Last link but one of a 6 kg welding robot: it swings on the bending axis and carries the rotating tool flange with its gears. Origin: bending axis in the middle plane; x forward, y left, z up.

- Bending reducer, on the right: output face y −58, 48 mm spigot, eight M4 threads on a 38 mm circle.
- On the same axis, a drive shaft: bearing 16 x 5 mm at y −58 to −53, gear 26 mm across, ending at y −37.5.
- Idler: 43 mm across, on an 8 mm pin at x 32.5, z 0.
- Pinion cartridge: 37 mm, inserted from the right at x 70, z 0, flange seated at y −67.5 over a 0.5 mm shim; its gear is 36 mm across, its 14 mm pinion reaches y −20.
- Tool flange on y 0, z 24: bearing 76 x 8 mm from x 90, gear wheel 71 mm across behind it, rear seal 54 x 4 mm from x 60.5, retainer on x 100 with six M4 screws on 89 mm.
- Cover on the left: 2 mm sheet on y −33, with four M3 screws.

Peak torques: 44 N m bending, 30 N m rotation. Grease inside, spatter outside. 1,500 yearly.

Three parallel gear axes and one square to them must hold their distances in a single light piece. That calls for a casting: A356-T6 in sand, with all gear bores milled in one set-up so that their centres do not depend on re-clamping.

The shape is a flat gear case, 27 mm thick, joined to a ring 102 mm across round the tool flange. The case opens to the left. A 48 mm pocket there takes the drive gear and the reducer's bolt heads; a 44.5 mm pocket beside it takes the idler with 0.75 mm clearance.

The cartridge bore keeps its 37 mm past the end of the gear, so the 36 mm gear goes in with its shaft from outside. A shoulder at x 90 stops the bearing. Between the 76 mm seat and each M4 thread 4.5 mm of metal remain, and as much outside.

Eight M4 screws carry the 44 N m: 44/0.019/8 = 289 N each, taken by friction.

The part in CadQuery (millimetres):

```python
"""Wrist body."""

from math import hypot, radians, sin, tan
import cadquery as cq

WRIST_OFFSET = 24
STOCK = 2  # on the machined faces of castings
DRAFT = 1.5
SHEET = 2
LEAD_IN = 0.5
PITCH = {3: 0.5, 4: 0.7, 8: 1.25}
CLEAR = {4: 4.5}
DOWEL = 4

MODULE = 1
J6_SHAFT_TEETH = 24
J6_IDLER_TEETH = 41
J6_GEAR_TEETH = 34
HYPOID_TIP = 7
HYPOID_END = -48
SHIM = 0.5
IDLER_AHEAD = MODULE * (J6_SHAFT_TEETH + J6_IDLER_TEETH) / 2
HYPOID_AHEAD = IDLER_AHEAD + MODULE * (J6_IDLER_TEETH + J6_GEAR_TEETH) / 2
J5_ZERO = (0, 36)
WRIST_OUTSIDE, WRIST_INSIDE, WRIST_RADIUS = -60, -33, 43
RING_RADIUS, RING_TOP, RING_END, CAP_RADIUS = 51, 59, 100, 25
CARTRIDGE_BORE = 37
REAR_SEAL = 60.5
J5_MOUNT = cq.Workplane("XZ", origin=(0, -58, 0))
J6_AXIS = cq.Workplane("YZ", origin=(0, 0, WRIST_OFFSET))
CARTRIDGE = cq.Workplane("XZ", origin=(HYPOID_AHEAD, -68, 0))
WRIST_PAD_SCREWS = [(41, 52), (45, -26)]  # shut the threads for the user's brackets
WRIST_COVER_SCREWS = [(-16, -28), (-16, 28), (50, -26), (50, 44)]


def inset(corners, by):
    """The corners (u, v, radius) of an anticlockwise outline, moved inward."""
    moved = []
    for before, (u, v, radius), after in zip(corners[-1:] + corners[:-1], corners, corners[1:] + corners[:1]):
        at = cq.Vector(u, v, 0)
        into = (at - cq.Vector(before[0], before[1], 0)).normalized()
        out = (cq.Vector(after[0], after[1], 0) - at).normalized()
        shift = cq.Vector(0, 0, 1).cross(into + out) * (by / (1 + into.dot(out)))
        moved.append((u + shift.x, v + shift.y, radius - by))
    return moved


def outline(corners, level):
    """A wire square to y through corners (x, z, radius)."""
    bends = []
    for before, (u, v, radius), after in zip(corners[-1:] + corners[:-1], corners, corners[1:] + corners[:1]):
        at = cq.Vector(u, level, v)
        back = (cq.Vector(before[0], level, before[1]) - at).normalized()
        on = (cq.Vector(after[0], level, after[1]) - at).normalized()
        half = back.getAngle(on) / 2
        bends.append((
            at + back * (radius / tan(half)),
            at + (back + on).normalized() * (radius * (1 / sin(half) - 1)),
            at + on * (radius / tan(half)),
        ))
    sides = []
    for bend, following in zip(bends, bends[1:] + bends[:1]):
        sides += [cq.Edge.makeThreePointArc(*bend), cq.Edge.makeLine(bend[-1], following[0])]
    return cq.Wire.assembleEdges(sides)


def seat(place, z, d, depth):
    """A round recess on the axis of a place."""
    return place.workplane(offset=z).circle(d / 2).extrude(-depth)


def fit(place, z, d, depth):
    """A bore with a lead-in."""
    mouth = place.workplane(offset=z).plane
    lead_in = cq.Solid.makeCone(d / 2 + LEAD_IN, d / 2, LEAD_IN, mouth.origin, mouth.zDir * -1)
    return seat(place, z, d, depth).union(cq.Workplane(obj=lead_in))


def tapped(spots, m, length, beyond=0):
    """Blind threads for screws that reach length deep; beyond is the tap drill's depth under the thread."""
    depth = length + 2 * PITCH[m]
    thread = spots.circle(m / 2).extrude(-depth)
    return thread.union(spots.circle((m - PITCH[m]) / 2).extrude(-depth - (beyond or 2 * PITCH[m])))


def wrist_body_body():
    r = WRIST_RADIUS
    start = WRIST_INSIDE + STOCK
    corners = [(-r, -r - 2, 40), (96, -32, 12), (96, 58, 6), (44, 64, 20), (-r, r - 6, 40)]
    far = inset(corners, (start - WRIST_OUTSIDE) * tan(radians(DRAFT)))
    plate = cq.Solid.makeLoft([outline(corners, start), outline(far, WRIST_OUTSIDE)], True)
    body = cq.Workplane(obj=plate).faces("<Y").edges().fillet(3)

    body = body.union(cq.Workplane("XZ", origin=(0, WRIST_OUTSIDE + 5, 0)).circle(35).extrude(5 + STOCK))

    ring = (
        cq.Workplane("XY", origin=(0, 0, WRIST_OFFSET))
        .polyline([
            (RING_TOP, 0), (RING_TOP, RING_RADIUS - 3), (70, RING_RADIUS - 3),
            (73, RING_RADIUS), (RING_END + STOCK, RING_RADIUS), (RING_END + STOCK, 0),
        ])
        .close()
        .revolve(360, (0, 0, 0), (1, 0, 0))
        .faces("<X").edges().fillet(5)
    )
    body = body.union(ring)

    # the cartridge's boss, with a fillet where it meets the plate
    body = body.union(
        cq.Workplane("XZ", origin=(HYPOID_AHEAD, -40, 0)).circle(CAP_RADIUS).extrude(28 - SHIM + STOCK)
    )

    def at_foot(edge):
        middle = edge.positionAt(0.5)
        return (
            WRIST_OUTSIDE - 1 < middle.y < WRIST_OUTSIDE + 5
            and abs(hypot(middle.x - HYPOID_AHEAD, middle.z) - CAP_RADIUS) < 0.01
        )

    body = body.edges().filter(at_foot).fillet(3)

    # ribs round the ring
    rib = (
        cq.Workplane("XY")
        .box(RING_END - 1 - 68, RING_RADIUS + 4 - 44, 16, centered=(False, False, True))
        .translate((68, 44, WRIST_OFFSET))
        .edges("|Y").fillet(2)
        .faces(">Y").edges().fillet(1.5)
    )
    for angle in (0, 60, 120, 300):
        body = body.union(rib.rotate((0, 0, WRIST_OFFSET), (1, 0, WRIST_OFFSET), angle))

    pads = (
        cq.Workplane("XZ", origin=(0, -50, 0))
        .pushPoints([*WRIST_PAD_SCREWS, (76, 48)])
        .circle(5.5)
        .extrude(11.5)
        .faces("<Y").edges().fillet(1)
    )
    return body.union(pads)


wrist = (
    wrist_body_body()
    # the room in the ring
    .cut(J6_AXIS.workplane(offset=52).circle(22).extrude(15))
    .cut(J6_AXIS.workplane(offset=67).circle(33).extrude(43))
)

# J5's reducer and the idler's pin
wrist = (
    wrist
    .cut(seat(J5_MOUNT, 5, 88, 3))
    .cut(fit(J5_MOUNT, 2, 48, 2))
    .cut(J5_MOUNT.polarArray(19, 22.5, 360, 8).circle(CLEAR[4] / 2).extrude(-10))
    .cut(fit(J5_MOUNT, 0, 16, 5))
    .cut(seat(J5_MOUNT, -5, 13, 5))
    .cut(cq.Workplane("XZ", origin=(IDLER_AHEAD, WRIST_OUTSIDE, 0)).circle(4).extrude(-12))
    .cut(
        J5_MOUNT.workplane(offset=2).pushPoints([J5_ZERO])
        .circle(DOWEL / 2).extrude(-(WRIST_INSIDE + STOCK - WRIST_OUTSIDE))
    )
)

# the cartridge and the pads
wrist = (
    wrist
    .cut(seat(CARTRIDGE, 3, 2 * CAP_RADIUS + 4, 3 + SHIM))
    .cut(fit(CARTRIDGE, -SHIM, CARTRIDGE_BORE, 31 - SHIM))
    .cut(seat(CARTRIDGE, -31, 2 * HYPOID_TIP + 1, -30.5 - HYPOID_END))
    .cut(tapped(CARTRIDGE.workplane(offset=-SHIM).polarArray(21.5, 45, 360, 4), 3, 14 - 7 - SHIM))
    .cut(tapped(cq.Workplane("XZ", origin=(0, WRIST_OUTSIDE - 1.5, 0)).pushPoints(WRIST_PAD_SCREWS), 4, 6))
)

# the ring
wrist = (
    wrist
    .cut(J6_AXIS.workplane(offset=RING_END).circle(2 * RING_RADIUS).extrude(40))
    .cut(fit(J6_AXIS, RING_END, 76, 10))
    .cut(seat(J6_AXIS, 90, 72, 25))
    .cut(fit(J6_AXIS, 65, 54, 65 - REAR_SEAL))
    .cut(seat(J6_AXIS, REAR_SEAL, 48, 2))
    .cut(tapped(J6_AXIS.workplane(offset=RING_END).polarArray(44.5, 0, 360, 6), 4, 16 - 9))
)

# the inside, under the cover
pocket = (
    cq.Workplane("XY")
    .box(RING_TOP - 0.5 + 56, 3, 76 + 56, centered=False)
    .translate((-56, WRIST_INSIDE, -56))
    .edges("|Y").fillet(11)
)
cover_screws = cq.Workplane("ZX", origin=(0, WRIST_INSIDE, 0)).pushPoints([(z, x) for x, z in WRIST_COVER_SCREWS])
wrist = wrist.cut(pocket).cut(tapped(cover_screws, 3, 8 - SHEET))
for x, d in ((0, 48), (IDLER_AHEAD, 44.5)):
    wrist = wrist.cut(cq.Workplane("XZ", origin=(x, WRIST_INSIDE, 0)).circle(d / 2).extrude(17))

# set screws that shut the inlet and the outlet for grease
inlet = cq.Workplane("ZX", origin=(78, RING_RADIUS + 4, WRIST_OFFSET))
outlet = cq.Workplane("ZY", origin=(-WRIST_RADIUS, -42, 0))
wrist = wrist.cut(tapped(inlet, 8, 8, beyond=10)).cut(tapped(outlet, 8, 8, beyond=10))

result = wrist
```
